The inner arm of a SCARA robot joins two vertical joints 200 mm apart. The shoulder hub bolts to its underside, the elbow hub to its top, and the hubs' faces are 61 mm apart. With x from shoulder to elbow, each hub has a face 68 mm across, a 16 mm pilot, a 5 mm dowel at 15 mm radius on the +x side, and six M8 threads at 26 mm radius, 40° apart, centred on +x. Each hub's cable slot is 14 mm wide at 24 mm mid radius, 38° to each side of -x.

Twelve cables and tubes run between the slots inside the arm, with bends of up to 19 mm radius. Screws and cables must be reached from the face opposite each hub. A tie mount on an M4 screw holds the cables 49 mm from each joint's axis, toward the other joint, and the earth lead is joined to the arm by two M4 screws on bare metal. The arm also carries the joints' stop bolts: an M10 in its underside, 71 mm from the shoulder's axis on the +x side, and two M8 in its top, 70 mm from the elbow's axis and 19° to each side of -x. Lids on M3 screws and end covers on M4 screws close it. The shoulder gives 170 N m at peak. The tool, 250 mm beyond the elbow, presses with 150 N, also with the outer arm square to this one. Volume: 1,500 a year.

With the outer arm at right angles, the press force twists this arm by 150 x 0.25 = 37.5 N m. A closed box resists that best and also hides the cables. Its section is the same from end to end, so it is sawn from a 6063 extrusion, which needs no core.

The box is 124 mm wide. The decks are 10 mm thick, because the hubs bolt to them, and the sides 5 mm. Before the openings are cut, 37.5 N m moves the tool by about 0.02 mm. The 42 mm between the decks takes the cables' bends.

Opposite each hub a window 70 mm wide and 92 long admits hand, washers and bolts. It costs stiffness, so it is cut in one deck only at each joint. Lobes in the profile take M4 threads for end covers. Both decks are milled with their hub seats, 0.5 mm deep, their pilots and slots, and the arm is then anodised, with the earth screws' seats masked so that they stay bare.

The model, in CadQuery:

```python
"""The inner arm (arm 1). Built about the shoulder's axis (J1) at half the arm's height, with x toward the elbow (J2)."""

import math
import cadquery as cq

UP, DOWN = (0, 0, 1), (0, 0, -1)
PITCH = {3: 0.5, 4: 0.7, 5: 0.8, 6: 1.0, 8: 1.25, 10: 1.5}
TAP_DRILL = {3: 2.5, 4: 3.3, 5: 4.2, 6: 5.0, 8: 6.8, 10: 8.5}
CLEAR = {3: 3.4, 4: 4.5, 5: 5.5, 6: 6.6, 8: 9.0}


class Holes:
    """Like holes from one face. kind: drilled, tapped, reamed or sunk (a flat counterbore)."""

    def __init__(self, name, at, way, d, depth, kind="drilled", through=False):
        self.name = name
        self.at = at
        self.way = way
        self.d = d
        self.depth = depth
        self.kind = kind
        self.through = through


def polar(r, angles, about=(0, 0)):
    return [(about[0] + r * math.cos(math.radians(a)), about[1] + r * math.sin(math.radians(a))) for a in angles]


def level(spots, z):
    return [(x, y, z) for x, y in spots]


def corners(x, y, about=(0, 0)):
    return [(about[0] + i * x, about[1] + j * y) for i, j in ((1, 1), (-1, 1), (-1, -1), (1, -1))]


def both_sides(spots):
    return [(i * x, y) for x, y in spots for i in (1, -1)]


ARM1 = 200
ARM_SEAT, ARM_SEAT_D = 0.5, 72
NOSE_D = 16
HUB_BOLTS = polar(26, range(80, 281, 40))
HUB_DOWEL = polar(15, [180])
SLOT_R, SLOT_W, SLOT_ANGLE = 24, 14, 38  # the harness's way through the joint
RING_CIRCLE = 71
J2_STOP_R = 70
J2_STOP_ANGLE = 19
ARM_H = 62
ARM_HALF = 62
ARM_BARREL = 4
ARM_CORNER = 10
ARM_FROM, ARM_TO = -58, 249
ARM_DECK, ARM_SIDE, ARM_WINDOW, WINDOW_SHIFT = 10, 5, 70, 22  # a window is drawn out toward the arm's middle
ARM_BONDS, BOND_SEAT_D, BOND_SINK = [(42, -20), (42, 20)], 12, 0.5  # earth screws in the lower deck
HUB_WASHER_SEAT, LOBE_H = 17, 7
SADDLE_X = 49
CAP_SCREWS = both_sides([(45, 19), (38, -20.5)])
LID_SCREWS = corners(47, 31)
TOP_LID_X, LOW_LID_X = 8, 188
J2_STOPS = polar(J2_STOP_R, (180 - J2_STOP_ANGLE, 180 + J2_STOP_ANGLE), about=(ARM1, 0))


def drill_depth(holes):
    """A blind thread or reamed hole is drilled deeper, for the tool's lead."""
    if holes.through or holes.kind in ("drilled", "sunk"):
        return holes.depth
    return holes.depth + (2 * PITCH[holes.d] if holes.kind == "tapped" else 1)


def core_drill(holes):
    return {"tapped": TAP_DRILL.get(holes.d), "reamed": holes.d - 0.2}.get(holes.kind, holes.d)


def drill(body, *table):
    for holes in table:
        for at in holes.at:
            start, way = cq.Vector(*at), cq.Vector(*holes.way)
            body = body.cut(cq.Solid.makeCylinder(holes.d / 2, holes.depth, start, way))
            if drill_depth(holes) > holes.depth:
                body = body.cut(cq.Solid.makeCylinder(core_drill(holes) / 2, drill_depth(holes), start, way))
    return body


def cable_slot(face):
    """The slot's outline, on the -x side of the joint."""
    first, last = 180 - SLOT_ANGLE, 180 + SLOT_ANGLE
    inner = polar(SLOT_R - SLOT_W / 2, (first, 180, last))
    outer = polar(SLOT_R + SLOT_W / 2, (first, 180, last))
    first_tip = polar(SLOT_W / 2, [first - 90], about=polar(SLOT_R, [first])[0])[0]
    last_tip = polar(SLOT_W / 2, [last + 90], about=polar(SLOT_R, [last])[0])[0]
    return (
        face.moveTo(*inner[0])
        .threePointArc(inner[1], inner[2])
        .threePointArc(last_tip, outer[2])
        .threePointArc(outer[1], outer[0])
        .threePointArc(first_tip, inner[0])
        .close()
    )


def arm_barrel(half, high):
    edge = half - ARM_BARREL * (2 * high / ARM_H) ** 2
    return (
        cq.Workplane("YZ", origin=(ARM_FROM, 0, 0))
        .moveTo(edge, -high)
        .threePointArc((half, 0), (edge, high))
        .lineTo(-edge, high)
        .threePointArc((-half, 0), (-edge, -high))
        .close()
        .extrude(ARM_TO - ARM_FROM)
    )


def arm_extrusion():
    """The extrusion: thick decks for the joints, thin sides, and a lobe for each cap screw."""
    void = arm_barrel(ARM_HALF - ARM_SIDE, ARM_H / 2 - ARM_DECK)
    for y, z in CAP_SCREWS:  # the upper lobes run into the corners
        reach = 20 if z > 0 else 11
        lobe = (
            cq.Workplane("YZ", origin=(ARM_FROM, 0, 0))
            .center(y + math.copysign(reach / 2 - 5.5, y), z + math.copysign(4.5, z))
            .rect(reach, 20)
            .extrude(ARM_TO - ARM_FROM)
        )
        void = void.cut(lobe)
    void = void.edges("|X").fillet(2.5)
    return arm_barrel(ARM_HALF, ARM_H / 2).edges("|X").fillet(ARM_CORNER).cut(void)


def shifted(spots, x, turned=1):
    return [(x + turned * u, v) for u, v in spots]


def arm_face_holes(z, way, x, saddle_x, lid_x, stops, stop_d):
    """One deck of arm 1: a joint's pilot, bolts and dowel, its stop bolts and harness saddle, and the other joint's lid."""
    return [
        Holes("hub pilot", [(x, 0, z)], way, NOSE_D, ARM_DECK, "reamed", True),
        Holes("hub bolts", level(shifted(HUB_BOLTS, x, -1), z), way, CLEAR[8], ARM_DECK, through=True),
        Holes("hub dowel", level(shifted(HUB_DOWEL, x, -1), z), way, 5, ARM_DECK, "reamed", True),
        Holes("stop bolts", level(stops, z), way, stop_d, ARM_DECK, "tapped", True),
        Holes("harness saddle", [(saddle_x, 0, z)], way, 4, ARM_DECK, "tapped", True),
        Holes("lid screws", level(shifted(LID_SCREWS, lid_x), z), way, 3, 6.5, "tapped"),
    ]


LOW_WINDOW_X, TOP_WINDOW_X = ARM1 - WINDOW_SHIFT / 2, WINDOW_SHIFT / 2
ARM_LOW_HOLES = [*arm_face_holes(-ARM_H / 2, UP, 0, SADDLE_X, LOW_LID_X, [(RING_CIRCLE, 0)], 10), Holes("earth screws", level(ARM_BONDS, -ARM_H / 2), UP, 4, ARM_DECK, "tapped", True)]
ARM_TOP_HOLES = arm_face_holes(ARM_H / 2, DOWN, ARM1, ARM1 - SADDLE_X, TOP_LID_X, J2_STOPS, 8)
ARM_SEATS = [Holes("earth seats, masked", level(ARM_BONDS, ARM_DECK - ARM_H / 2), DOWN, BOND_SEAT_D, BOND_SINK, "sunk"),
             Holes("washer seats beside the lobes", level(shifted(HUB_BOLTS[::5], 0, -1), ARM_DECK + LOBE_H - ARM_H / 2), DOWN, HUB_WASHER_SEAT, LOBE_H, "sunk")]
ARM_END_HOLES = [Holes("cap screws", [(x, y, z) for y, z in CAP_SCREWS], (way, 0, 0), 4, 10, "tapped") for x, way in ((ARM_FROM, 1), (ARM_TO, -1))]

arm = arm_extrusion()
for x, z, inward, window_x in ((0, -ARM_H / 2, 1, LOW_WINDOW_X), (ARM1, ARM_H / 2, -1, TOP_WINDOW_X)):
    joint = cq.Workplane("XY", origin=(x, 0, z))
    seat = joint.circle(ARM_SEAT_D / 2).extrude(inward * ARM_SEAT)
    window = (
        cq.Workplane("XY", origin=(window_x, 0, z))
        .slot2D(WINDOW_SHIFT + ARM_WINDOW, ARM_WINDOW)
        .extrude(inward * (ARM_DECK + 8))
    )
    slot = cable_slot(cq.Workplane("XY", origin=(x, 0, z))).extrude(inward * (ARM_DECK + 1))
    arm = arm.cut(seat).cut(window).cut(slot)
arm = drill(arm, *ARM_LOW_HOLES, *ARM_TOP_HOLES, *ARM_SEATS, *ARM_END_HOLES)

result = arm
```
